- Needed: 4,000 a year, for the underside of a toy robot's hollow foot.
- Job: close the foot from below and hide its inside, while a walking strip steps through to the table.
- Datum: centre of the foot.
- The foot's rim is six-sided, 55.5 long and 28.9 across the middle. Its long sides run to toe ends 14 wide, with 2.7 corner radii. The rim rests on this part.
- Four tabs of the foot, 5 wide and 0.25 thick, come down in the long sides at (±9.4, ±19.4). They fold inward underneath, to 3.1 from the edge.
- The strip, 0.5 thick, works at x −2.25 and sweeps within y ±10.4.
- 0.25 is left between the rim and the folded tabs.
- Unpainted, 0.25 above a dry tabletop.

With 0.25 mm of height to fill and no load but the rim's pressure, a flat blank is enough. It is laser cut from 0.25 mm DC01 and tin-plated, and needs no forming tool.

The outline follows the foot's rim, so the rim lands on metal between the tabs. Four notches, 5.25 mm wide and under 0.4 mm deep, let the foot's tabs pass. Folded, each tab grips 2.75 mm of the sheet.

The opening is 14 × 40 mm with round ends. The strip needs 20.8 mm of length, so about 9 mm stays free at each end and the strip cannot catch. Guiding it is not this part's job. The band beside it is 3.5 mm wide at its narrowest, at the notches, more than the 2.75 mm that the tabs grip, so all four tabs have solid sheet above them.

The part in CadQuery (millimetres):

```python
"""Sole."""

import cadquery as cq

TIN = 0.25
PLAY = 0.125  # between a tab and each side of its slot
FOOT_L, FOOT_W, TOE_W = 55.5, 30, 14
TOE_R, FOOT_SIDE_R = 2.7, 14
FOOT_TAB_W = 5
FOOT_TAB_AT = 0.7
SOLE_SLOT_W = 14
SOLE_SLOT_L = 40
Z = cq.Vector(0, 0, 1)
SIDES = (1, -1)

FOOT_CORNERS = [(FOOT_W / 2, 0), (TOE_W / 2, FOOT_L / 2), (-TOE_W / 2, FOOT_L / 2),
                (-FOOT_W / 2, 0), (-TOE_W / 2, -FOOT_L / 2), (TOE_W / 2, -FOOT_L / 2)]


def foot_tabs():
    """The middle of the skirt at each tab, and the way into the foot."""
    places = []
    for across in SIDES:
        for along in SIDES:
            widest = cq.Vector(across * FOOT_W / 2, 0, 0)
            toe = cq.Vector(across * TOE_W / 2, along * FOOT_L / 2, 0)
            inward = Z.cross(toe - widest).normalized() * (across * along)
            places.append((widest + (toe - widest) * FOOT_TAB_AT + inward * (TIN / 2), inward))
    return places


def notch(at, inward, width, depth=2):
    """The cut in a sheet's edge that lets a tab pass."""
    plane = cq.Plane(origin=at + inward * (TIN / 2 + PLAY), xDir=inward, normal=Z)
    return cq.Workplane(plane).center(-depth / 2, 0).rect(depth, width).extrude(TIN)


sole = (
    cq.Workplane("XY")
    .polyline(FOOT_CORNERS)
    .close()
    .extrude(TIN)
    .edges("|Z and (>X or <X)")
    .fillet(FOOT_SIDE_R)
    .edges("|Z and (>Y or <Y)")
    .fillet(TOE_R)
)
for at, inward in foot_tabs():
    sole = sole.cut(notch(at, inward, FOOT_TAB_W + 2 * PLAY))

# the walking strip steps through this opening
sole = sole.cut(cq.Workplane("XY").slot2D(SOLE_SLOT_L, SOLE_SLOT_W, 90).extrude(TIN))

result = sole
```
